Each arm of a drone is slid radially inward between two hub plates and then bolted. This block sits on the arm and stops it where the bolt holes line up.

- Datum: radius from the hub's axis; height from the arm's flat top, which is 12 mm wide.
- The upper hub plate lies on the arm, 2 mm thick, and ends at radius 118.
- An M3 screw comes up through the arm at radius 137 and stands 4 mm proud of it. It holds the block.
- On the plate at radius 109 sits a nut, 6.3 mm across, which the block should cover. Its bolt's tip ends 6 mm above the arm. The nut is in place before the arm slides in.
- The dome leaves a notch 14 mm wide, from radius 91 outward.
- Load: a push by hand. The bolts carry the flight loads.
- Outdoors, in dust and sun; 240 a year.

Only a push by hand reaches this block, so plastic will do, and its undercut step and channel suit printing in PA12 without a mould.

The underside has a 2.3 mm step at radius 118.1. It meets the plate's edge with 0.1 mm to spare when the holes are in line. Inward of the step a toe reaches over the plate to radius 94, 3 mm short of the notch's end. The toe's underside is 2.3 mm above the arm, which gives it 0.3 mm of play over the 2 mm plate: with none, a step printed 0.1 mm too low would jam on it before the arm is home. A channel under the toe, 6.6 mm wide and 6.5 mm above the arm, clears the nut and the bolt's tip. It is open at the inner end, because the block has to slide over the nut.

At radius 137 a 4 mm hole takes a heat-set insert for the screw. The block is 12 mm wide like the arm, which leaves 1 mm on each side in the notch. It stands 18 mm high outside and 31 inside, with a 10 mm radius between, has a 3 mm cross hole, and is cored from below.

The model, in CadQuery:

```python
"""Root block. Comes screwed to its arm: its step meets the top plate's edge when the arm's holes are in line, and its toe covers the root nut. At its true radii, z = 0 on the arm."""

import cadquery as cq

INSERT_D, INSERT_L = 4, 4  # heat-set insert
PLAY = 0.3  # round what goes into a printed piece
ARM = 12
ROOT_BOLT = 109
BLOCK_BOLT = 137
BLOCK_FROM, BLOCK_STEP, BLOCK_TO, BLOCK_LOW, BLOCK_HIGH = 94, 112, 144, 18, 31
BLOCK_EYE, BLOCK_EYE_UP = 3, 11
NUT_WAY = (6.6, 4.5)  # width and height of the block's channel over the root nut
PLATE = 2
HUB_TIP = 118

stop = HUB_TIP + 0.1
toe = PLATE + PLAY  # its underside slides over the plate
side = (
    cq.Workplane("XZ", origin=(0, ARM / 2, 0))
    .polyline([(BLOCK_FROM, toe), (stop, toe), (stop, 0), (BLOCK_TO, 0), (BLOCK_TO, BLOCK_LOW), (BLOCK_STEP, BLOCK_LOW),
               (BLOCK_STEP, BLOCK_HIGH), (BLOCK_FROM, BLOCK_HIGH)])
    .close()
    .extrude(ARM)
    .edges(cq.selectors.NearestToPointSelector((BLOCK_STEP, 0, BLOCK_LOW)))
    .fillet(10)
    .edges("|Y and >Z")
    .fillet(1.5)
)
outline = (
    cq.Workplane("XY", origin=((BLOCK_FROM + BLOCK_TO) / 2, 0, 0))
    .rect(BLOCK_TO - BLOCK_FROM, ARM)
    .extrude(BLOCK_HIGH)
    .edges("|Z")
    .fillet(3)
)
block = (
    side.intersect(outline)
    .edges(cq.selectors.NearestToPointSelector((BLOCK_FROM, 0, toe)))
    .chamfer(0.8)
)

nut_way = (
    cq.Workplane("XY", origin=(BLOCK_FROM, 0, 0))
    .slot2D(2 * (ROOT_BOLT + PLAY - BLOCK_FROM) + NUT_WAY[0], NUT_WAY[0])
    .extrude(PLATE + NUT_WAY[1])
)
eye = (
    cq.Workplane("XZ", origin=(ROOT_BOLT, ARM, BLOCK_EYE_UP))
    .circle(BLOCK_EYE / 2)
    .extrude(2 * ARM)
)
bolt_hole = cq.Workplane("XY").center(BLOCK_BOLT, 0).circle(INSERT_D / 2).extrude(INSERT_L + 2)
cores = (  # cored from below
    cq.Workplane("XY")
    .pushPoints([(126, 0), (100.5, 0)])
    .rect(8, ARM - 4)
    .extrude(BLOCK_LOW - 3)
)

result = block.cut(nut_way).cut(eye).cut(bolt_hole).cut(cores)
```
